A thumb presses this piece to free the dust and water box at the back of a floor robot; pushed home, the box must lock by itself. In mm from the robot's centre on the floor (y rear, z up), it pivots in the box on a 3 mm axle at y 139, z 60.6, in slots of two ribs, each 1.8 thick, that stand 25 apart and reach back to y 142.8. The box leaves a notch 41 wide at the rear, down to z 38, and a lid lies above at z 62.4, open behind y 145.5 over the middle 18 and, behind y 157, over the notch's whole width. The robot's rear wall has its lower edge at z 65 and its inner face 158.4 from the centre; this is what the box locks to. Gaskets push the box rearward with an estimated 15 N. A spring at y 149 pushes up with 5 N from below, and 8° of turn is available. 300,000 a year, handled with wet fingers.

Loads are small and the piece is seen and touched, so it is a single ABS moulding with its axle moulded on. The mould parts along the axle.

Three teeth, each 2 mm wide, rise 1.6 mm behind the robot's rear wall. Their backs are an arc of 19.7 mm about the axle, so they close without overtravel, and the gaskets' push can't turn the button open. Their fronts are ramps: as the box slides in, the wall presses them down and they snap up behind it. A turn of 8° lowers them by about 19 × sin 8° = 2.6 mm, which clears the wall.

The face is 40 mm wide, follows the robot's round back and reaches from z 41 to 64.6. The thumb pushes it forward below the axle; at z 50 the lever is 60.6 − 50 = 10.6 mm. Against the spring and the teeth's friction under the gaskets' push, taken as 0.3, that needs (5 × 10 + 0.3 × 15 × 19.7) / 10.6 = 13 N at first, which a thumb gives easily. A 2.5 mm plate joins face and axle, two gussets stiffen the corner, and a short peg centres the spring.

The model, in CadQuery:

```python
"""Release button."""

import math

import cadquery as cq

DRAFT = 0.6
BAY_TOP = 65
BOX_RIM = 62.4
BOX_TOP = 64.6
BOX_R = 161.3
BUTTON_W, BUTTON_Z, BUTTON_R = 40, 41, 162.2
LATCH_Y = 139
LATCH_Z = 60.6
LATCH_SPRING_Y = 149
LATCH_ARM_Z = 59.8
TOOTH_R = 19.7
TOOTH_Y = 146


def inset(height):
    """How far a drafted side leans in over a height."""
    return height * math.tan(math.radians(DRAFT))


# curved face, widest at LATCH_Z and drafted both up and down from there
up, down = inset(BOX_TOP - LATCH_Z), inset(LATCH_Z - BUTTON_Z)
ring = (
    cq.Workplane("XZ")
    .polyline([
        (BUTTON_R, LATCH_Z),
        (BUTTON_R - up, BOX_TOP),
        (BUTTON_R - 3 + up, BOX_TOP),
        (BUTTON_R - 3, LATCH_Z),
        (BUTTON_R - 3 + down, BUTTON_Z),
        (BUTTON_R - down, BUTTON_Z),
    ])
    .close()
    .revolve(360, (0, 0, 0), (0, 1, 0))
)
width = (
    cq.Workplane("XZ")
    .polyline([
        (BUTTON_W / 2, LATCH_Z),
        (BUTTON_W / 2 - up, BOX_TOP),
        (up - BUTTON_W / 2, BOX_TOP),
        (-BUTTON_W / 2, LATCH_Z),
        (down - BUTTON_W / 2, BUTTON_Z),
        (BUTTON_W / 2 - down, BUTTON_Z),
    ])
    .close()
    .extrude(-200)
)
face = ring.intersect(width)

# latch arm
arm_t = BOX_RIM - 0.1 - LATCH_ARM_Z
arm = (
    cq.Workplane("XY", origin=(0, 0, LATCH_ARM_Z))
    .moveTo(-12, LATCH_Y - 1)
    .lineTo(12, LATCH_Y - 1)
    .lineTo(12, 159.6)
    .lineTo(-12, 159.6)
    .close()
    .extrude(arm_t)
)
plate_x, plate_r = BUTTON_W / 2 - 2, BOX_R - 1
plate_y = math.sqrt(plate_r**2 - plate_x**2)
plate = (
    cq.Workplane("XY", origin=(0, 0, LATCH_ARM_Z))
    .moveTo(-plate_x, LATCH_Y + 5)
    .lineTo(plate_x, LATCH_Y + 5)
    .lineTo(plate_x, plate_y)
    .threePointArc((0, plate_r), (-plate_x, plate_y))
    .close()
    .extrude(arm_t)
)

lean = inset(LATCH_ARM_Z - BUTTON_Z)
rib = (
    cq.Workplane("XZ")
    .polyline([(9, LATCH_ARM_Z), (10.4, LATCH_ARM_Z), (10.4 - lean, BUTTON_Z), (9 + lean, BUTTON_Z)])
    .close()
    .extrude(-(160 - inset(1)))
)
# the rib's rear end is buried in the curved face
gusset = (
    cq.Workplane("YZ")
    .polyline([(LATCH_SPRING_Y, LATCH_ARM_Z), (160, LATCH_ARM_Z), (160, BUTTON_Z + 6)])
    .close()
    .extrude(20)
    .intersect(rib)
)

pivot = cq.Workplane("YZ").center(LATCH_Y, LATCH_Z).circle(3 / 2).extrude(15.5, both=True)

tooth = (
    cq.Workplane("YZ")
    .polyline([
        (TOOTH_Y, BOX_RIM - 0.1),
        (160, BOX_RIM - 0.1),
        (160, BAY_TOP + 1.6),
        (156.4, BAY_TOP + 1.6),
    ])
    .close()
    .extrude(2)
    .intersect(cq.Workplane("YZ").center(LATCH_Y, LATCH_Z).circle(TOOTH_R).extrude(2))
)

spring_boss = (
    cq.Workplane("XY", origin=(0, LATCH_SPRING_Y, LATCH_ARM_Z))
    .circle(3.4 / 2)
    .extrude(-2.9)
)

button = (
    face.union(arm)
    .union(plate)
    .union(gusset)
    .union(gusset.mirror("YZ"))
    .union(pivot)
)
for x in (-8, -1, 6):  # ramped teeth that catch behind the shell's rear wall; their backs are concentric with the pivot
    button = button.union(tooth.translate((x, 0, 0)))
button = button.union(spring_boss)

result = button
```
